The first gear of a valve actuator sits on the motor's shaft and travels with the motor whenever a fitter changes it.

- Motor shaft: 3 mm, with a flat 1.2 mm from its axis along the last 9.5 mm.
- Motor flange: screwed to the motor's face. Its 16 mm bore surrounds the shaft up to 6 mm behind the tip.
- Mating wheel: 64 teeth, module 0.5, 20 degrees, shift -0.3, at 19.5 mm centre distance. Its teeth lie from 1 to 5 mm behind the shaft's tip.
- Torque: up to 0.045 N m either way, at 3,000 rpm. A brake on the motor holds the valve through this part too.
- The motor goes in endwise, and the fitter cannot see the teeth meet.
- It must come off a motor without a press.
- Yearly quantity: 2,000.

Because the fitter works blind, the front end matters as much as the teeth. It is turned to a 45 degree cone over the last 1 mm, which finds the gaps of the wheel as the motor is turned a little.

The centre distance gives 14 teeth. They are 5.5 mm long and cover the wheel's 4 mm behind the cone. Behind them is a plain hub, 4 mm long, with an M1.6 set screw on the shaft's flat, so the pinion comes off with a key. The screw sits 1.5 mm inside the flange's bore, so the flange is unscrewed from the motor first and drawn off over the pinion. The hub is 6.0 mm across, just under the tooth roots at 6.05, so the hob can run out over it.

This is the fastest gear in the unit, so its teeth are case-hardened 16MnCr5. The 3 mm bore is ground afterwards to run true. It leaves 1.5 mm of wall, enough for about four threads.

The model, in build123d:

```python
"""Motor pinion. The hub's rear end lies on z = 0; the front end, at z = 9.5, is flush with the shaft's tip."""

import math
from collections import namedtuple
from build123d import *

EDGE_BREAK = 0.3


def polar(centre, distance, angle):
    return centre[0] + distance * math.cos(math.radians(angle)), centre[1] + distance * math.sin(math.radians(angle))


Stage = namedtuple("Stage", "module wheel pinion heading face width")
STAGES = [Stage(1.25, 49, 13, 0, -15.5, 14),
          Stage(1, 54, 12, 148, -51, 8),
          Stage(0.6, 57, 12, 176, -60, 6),
          Stage(0.5, 64, 14, 241, -67, 4),
          Stage(0.5, 64, 14, 277, -72, 4)]
SHIFT = 0.3
BACKLASH = 0.05
PRESSURE_ANGLE = 20
MOTOR_SHAFT_D = 3
MOTOR_PINION_L = 9.5
MOTOR_HUB_D = 6
MOTOR_HUB_L = 4
TOOTH_LEAD = 1
SET_SCREW_D = 1.6
FLAT = (Align.CENTER, Align.CENTER, Align.MIN)


def tip_d(module, teeth, shift):
    return module * (teeth + 2 + 2 * shift)


def pinion_d(stage):
    return tip_d(stage.module, stage.pinion, SHIFT)


def level(z, sketch):
    return Pos(0, 0, z) * sketch


def toothed(module, teeth, shift):
    """Involute spur teeth with round roots, one tooth on +x."""
    alpha, pitch_r = math.radians(PRESSURE_ANGLE), module * teeth / 2
    base, tip = pitch_r * math.cos(alpha), tip_d(module, teeth, shift) / 2
    root = tip - 2.25 * module
    thickness = module * (math.pi / 2 + 2 * shift * math.tan(alpha)) - BACKLASH

    def half(r):
        roll = math.acos(min(base / r, 1))
        return math.degrees(thickness / (2 * pitch_r) + math.tan(alpha) - alpha - math.tan(roll) + roll)

    foot = root + 0.2 * module
    radii = [foot + (tip - foot) * k / 4 for k in range(5)]
    with BuildSketch() as gear:
        with BuildLine():
            for k in range(teeth):
                at, step = 360 * k / teeth, 360 / teeth
                rise, fall = ([polar((0, 0), r, at + way * half(r)) for r in radii] for way in (-1, 1))
                Spline(rise)
                ThreePointArc(rise[-1], polar((0, 0), tip, at), fall[-1])
                Spline(fall[::-1])
                ThreePointArc(fall[0], polar((0, 0), root, at + step / 2), polar((0, 0), foot, at + step - half(foot)))
        make_face()
    return gear.sketch


def half_section(points):
    with BuildSketch(Plane.XZ) as section:
        Polygon(*points, align=None)
    return section.sketch


def edges_at(builder, z):
    return [edge for edge in builder.edges() if all(abs((edge @ t).Z - z) < 1e-3 for t in (0, 0.5, 1))]


def circles(builder, z, *diameters):
    return [edge for edge in edges_at(builder, z) if edge.geom_type == GeomType.CIRCLE and any(abs(2 * edge.radius - d) < 1e-3 for d in diameters)]


stage = STAGES[4]
tip = pinion_d(stage) / 2
nose = half_section([(tip - TOOTH_LEAD, MOTOR_PINION_L), (tip + TOOTH_LEAD, MOTOR_PINION_L - 2 * TOOTH_LEAD), (tip + TOOTH_LEAD, MOTOR_PINION_L)])
with BuildPart() as pinion:
    Cylinder(MOTOR_HUB_D / 2, MOTOR_HUB_L, align=FLAT)
    extrude(level(MOTOR_HUB_L, toothed(stage.module, stage.pinion, SHIFT)), MOTOR_PINION_L - MOTOR_HUB_L)
    revolve(nose, Axis.Z, mode=Mode.SUBTRACT)
    Hole(MOTOR_SHAFT_D / 2)
    chamfer(circles(pinion, 0, MOTOR_SHAFT_D, MOTOR_HUB_D), EDGE_BREAK)
    with Locations(Location((0, 0, MOTOR_HUB_L / 2), (0, 90, 0))):
        Cylinder(SET_SCREW_D / 2, MOTOR_HUB_D, align=FLAT, mode=Mode.SUBTRACT)

result = pinion.part
```
